This part roofs the rear compartment of a rack power shelf.

Datum: middle of the shelf's rear lower edge; x to the rear, y left seen from the front, z up; mm.

- Side walls: outer faces y ±219, 1.21 thick, tops z 42.19 from x −64.5 to 0. Top limit z 43.4.
- It stops three modules at x −68.5, between y −114 and 196, tops z 43.3. Each arrives with 100 N and bears on about 18 of its width. Sockets pass below z 38.0.
- A circuit board hangs from it, top face z 38.4, on M3 screws at x −62.3: y −107, −23, −2.6, 81.4, 101.8, 185.8; x −10: y −24, 47, 81, 191; and (−22.5, −99.5), (−28, −148.5), (−28, −210).
- Rear panels, inner faces x −1.21, take M3 screws at y 72 and 173, z 35.5.
- Keep clear: x above −16 from y −144 to −44; a 37 circle at y 190, z 20.
- 2,000 a year.

Folding roof and walls from one blank would close a box that a brake can't reach into. So the deck is a separate 1.21 mm steel sheet, turret punched and folded. It lies on the lowered walls, flush at z 43.4, and is welded there before nickel plating.

Its front edge turns down 5 mm to z 38.4, which stops the modules and clears the sockets by 0.4 mm. With 100 N at the lip's tip, 4.4 mm below the sheet's middle, 18 mm of lip sees 440/(18 × 1.21²/6) = 100 MPa.

Thirteen 4.2 mm holes take clinched standoffs, 5 mm long from the deck's top face, which set the board's height. Two rear flanges carry tabs with tapped collars for the panel screws, so no loose nuts are needed. The tab at y 173 is cut back around the 37 mm circle. The rear edge is notched 16 mm deep where the lugs need room.

CAD program (FreeCAD, mm):

```python
"""Deck."""

import math

import FreeCAD as App
import Part
from FreeCAD import Vector

T, R = 1.21, 0.8  # 18 gauge sheet, inside bend radius
B = T + R  # from a bend's outer corner to the flat
H, HALF = 43.4, 219
UNDER, INNER = H - T, HALF - T
SEAM = -68.5
RELIEF = 1.5
NOTCH_X, NOTCH_Y = -16, (-144, -44)
LIP, LIP_Y = 5, (-111.5, 195)
DECK_SEAT = SEAM + 4  # from here the deck lies on the walls
REAR_FLANGES, REAR_FLANGE_Z, REAR_TAB_Z, TAB_W = [(-23, 81), (168, 178)], 37, 30.5, 10
KNOCKOUT_AT = (190, 20)
LOCKNUT_ROOM = 37  # the deck's tab at y 173 is cut back for a conduit's locknut
COLLAR_H = 1.2  # with the sheet, the height of an M3 nut
STANDOFF_D = 4.2
WALL_SCREW, MAINS_SCREWS = (72, 35.5), [(173, 35.5), (107, 8), (208, 7)]
PITCH = 104.4
BAYS = [-63.5 + k * PITCH for k in range(3)]
PLUG_Y = -1.5  # from the middle of a bay to the middle of its connector
MOUNT_HOLES = [(-62.3, s * 42) for s in (-1, 1)]
BAY_POSTS = [(x, bay + PLUG_Y + y) for bay in BAYS for x, y in MOUNT_HOLES]
REAR_POSTS = [(-10, y) for y in (-24, 47, 81, 191)] + [(-22.5, -99.5), (-28, -148.5), (-28, -210)]
DECK_POSTS = BAY_POSTS + REAR_POSTS


def block(x0, x1, y0, y1, z0, z1):
    corner = Vector(min(x0, x1), min(y0, y1), min(z0, z1))
    return Part.makeBox(abs(x1 - x0), abs(y1 - y0), abs(z1 - z0), corner)


def rods(points, d, length):
    """Rods inward from the outer face of the rear flanges, at points (y, z)."""
    return [Part.makeCylinder(d / 2, length, Vector(-T, y, z), Vector(-1, 0, 0)) for y, z in points]


def flange(edge, inward, y0, y1, z):
    """A flange from the deck's edge down to z, with the round between the two."""
    x, c = edge + inward * B, math.sqrt(0.5)
    top = Vector(x, y0, H)
    outer_mid = Vector(x - inward * B * c, y0, H - B + B * c)
    outer = Vector(edge, y0, H - B)
    outer_end = Vector(edge, y0, z)
    inner_end = Vector(edge + inward * T, y0, z)
    inner = Vector(edge + inward * T, y0, H - B)
    inner_mid = Vector(x - inward * R * c, y0, H - B + R * c)
    under = Vector(x, y0, UNDER)
    profile = Part.Wire([
        Part.Arc(top, outer_mid, outer).toShape(),
        Part.LineSegment(outer, outer_end).toShape(),
        Part.LineSegment(outer_end, inner_end).toShape(),
        Part.LineSegment(inner_end, inner).toShape(),
        Part.Arc(inner, inner_mid, under).toShape(),
        Part.LineSegment(under, top).toShape(),
    ])
    return Part.Face(profile).extrude(Vector(0, y1 - y0, 0))


outline = [
    (SEAM, -HALF),
    (0, -HALF),
    (0, NOTCH_Y[0]),
    (NOTCH_X, NOTCH_Y[0]),
    (NOTCH_X, NOTCH_Y[1]),
    (-T, NOTCH_Y[1]),
    (-T, HALF),
    (SEAM, HALF),
]
polygon = Part.makePolygon([Vector(x, y, UNDER) for x, y in outline + outline[:1]])
deck = Part.Face(polygon).extrude(Vector(0, 0, T))

corners = []
for x, y in [(0, NOTCH_Y[0]), (-T, NOTCH_Y[1])]:
    middle = Vector(x, y, UNDER + T / 2)
    corners.append(min(deck.Edges, key=lambda e: e.CenterOfMass.distanceToPoint(middle)))
deck = deck.makeFillet(1.5, corners)

deck = deck.cut(block(SEAM, DECK_SEAT, -HALF, RELIEF - INNER, UNDER, H))
deck = deck.cut(block(SEAM, DECK_SEAT, INNER, HALF, UNDER, H))
for edge, inward, (y0, y1) in [(SEAM, 1, LIP_Y)] + [(-T, -1, span) for span in REAR_FLANGES]:
    deck = deck.cut(block(edge, edge + inward * B, y0, y1, UNDER, H))
    deck = deck.cut(block(edge, edge + inward * (B + T), y0 - RELIEF, y0, UNDER, H))
    deck = deck.cut(block(edge, edge + inward * (B + T), y1, y1 + RELIEF, UNDER, H))

deck = deck.fuse(flange(SEAM, 1, *LIP_Y, H - LIP))  # the lip stops the rectifiers
for y0, y1 in REAR_FLANGES:
    deck = deck.fuse(flange(-T, -1, y0, y1, REAR_FLANGE_Z))

# Tabs with tapped collars, drawn from the sheet's outer face
for y, z in (WALL_SCREW, MAINS_SCREWS[0]):
    deck = deck.fuse(block(-2 * T, -T, y - TAB_W / 2, y + TAB_W / 2, REAR_TAB_Z, REAR_FLANGE_Z))
    deck = deck.fuse(rods([(y, z)], 3 + T, T + COLLAR_H))
    deck = deck.cut(rods([(y, z)], 3, T + COLLAR_H))

deck = deck.cut(rods([KNOCKOUT_AT], LOCKNUT_ROOM, T))
deck = deck.cut([Part.makeCylinder(STANDOFF_D / 2, T, Vector(x, y, UNDER)) for x, y in DECK_POSTS])

result = deck.removeSplitter()
Part.show(result)
```
